Two short 17 mm shafts carry a robot's last drive across its wrist, and each runs in one of these. Distances are from the seating face in the aluminium yoke, shim included. Each shaft has two ball bearings of 17 × 35 × 10 mm; a bevel gear bears on the inner one 66 mm inward, and a spur gear on the outer one 6 mm outward. The spur gear's teeth begin 13 mm out. The yoke has a 60 mm bore and a room 100 mm across round the seat. At one of the two places the part also reaches into the wrist housing as a pivot, where a floating ball bearing's inner ring and a lip seal, both of 60 mm bore, sit on it under about 2.5 kN. Shafts turn at up to 2,900 rpm in grease. Yearly number: 2,000.

One shape serves both places, so I design it for the harder one, where its outside is also a pivot. The journal is 59.98 mm across and 66 mm long. It slides into the yoke's bore and through the floating bearing's inner ring, and the seal runs on the same surface.

The two gears set the bearings' outer faces 72 mm apart. Each bearing has a 35.01 mm seat 10 mm deep, and the 30 mm bore between them leaves a shoulder for each outer ring. Set that far apart, they hold the overhung bevel gear steady.

A flange 88 mm across and 6 mm thick takes four M5 screws on a 76 mm circle, whose heads stay 2 mm short of the spur gear's teeth. The part is turned from C45. As turned, that is only about 200 HB, and the lip seal needs at least 45 HRC under it, or it wears a groove and lets grease out. So I have the journal induction-hardened to 50 to 55 HRC, 1.5 mm deep. Journal and both seats are then ground in one holding, because any error between them would shift the gears' mesh.

CAD program (FreeCAD, mm):

```python
"""Cross cartridge. The flange seats on its shim at z = 104, where the brief's distances start; +z points outward."""

import math
import FreeCAD as App
import Part
from FreeCAD import Vector


def polar(r, angle):
    return r * math.cos(math.radians(angle)), r * math.sin(math.radians(angle))


def ring(d, count, first=0):
    return [polar(d / 2, first + 360 * k / count) for k in range(count)]


CLEARANCE = {5: 5.5}

PLAY = 0.04
SHIM_T = 0.5  # nominal; each shim is picked at assembly, in steps of 0.05
BALL_BEARING = {"6003": (17, 35, 10)}  # ISO 15
BEARING_SEAT = {"6003": BALL_BEARING["6003"][1] + 0.01}  # the outer ring slides
CROSS_FRONT = 38
CROSS_FLOOR = 104
CROSS_BACK = 110
CROSS_BORE_R = BEARING_SEAT["6003"] / 2
CROSS_SEAT = 60  # the journal: induction-hardened to 50 to 55 HRC, 1.5 deep, before it is ground, as a lip seal runs on it
CROSS_SEAT_R = CROSS_SEAT / 2 - PLAY / 4
CROSS_FLANGE = 88
SIDE_FLOOR = CROSS_FLOOR - SHIM_T

# (radius, height), each chamfer as its two ends
CROSS_CARTRIDGE = [
    (CROSS_BORE_R, CROSS_FRONT + 0.5),
    (CROSS_BORE_R + 0.5, CROSS_FRONT),
    (CROSS_SEAT_R - 1.5, CROSS_FRONT),
    (CROSS_SEAT_R, CROSS_FRONT + 1.5),
    (CROSS_SEAT_R, CROSS_FLOOR),
    (CROSS_FLANGE / 2, CROSS_FLOOR),
    (CROSS_FLANGE / 2, CROSS_BACK - 0.5),
    (CROSS_FLANGE / 2 - 0.5, CROSS_BACK),
    (CROSS_BORE_R + 0.5, CROSS_BACK),
    (CROSS_BORE_R, CROSS_BACK - 0.5),
    (CROSS_BORE_R, CROSS_BACK - 10),
    (15, CROSS_BACK - 10),
    (15, CROSS_FRONT + 10),
    (CROSS_BORE_R, CROSS_FRONT + 10),
]

# M5 socket screws: their heads bear on the back; grip is the way from there to the tapped face
CROSS_SCREWS = ring(76, 4, 45)
GRIP = CROSS_BACK - SIDE_FLOOR


def turned(profile):
    """A profile of (radius, height) revolved about the z axis."""
    points = [Vector(r, 0, z) for r, z in profile]
    face = Part.Face(Part.makePolygon(points + points[:1]))
    return face.revolve(Vector(0, 0, 0), Vector(0, 0, 1), 360)


piece = turned(CROSS_CARTRIDGE)
holes = [Part.makeCylinder(CLEARANCE[5] / 2, GRIP, Vector(x, y, CROSS_BACK), Vector(0, 0, -1)) for x, y in CROSS_SCREWS]

result = piece.cut(holes)
Part.show(result)
```
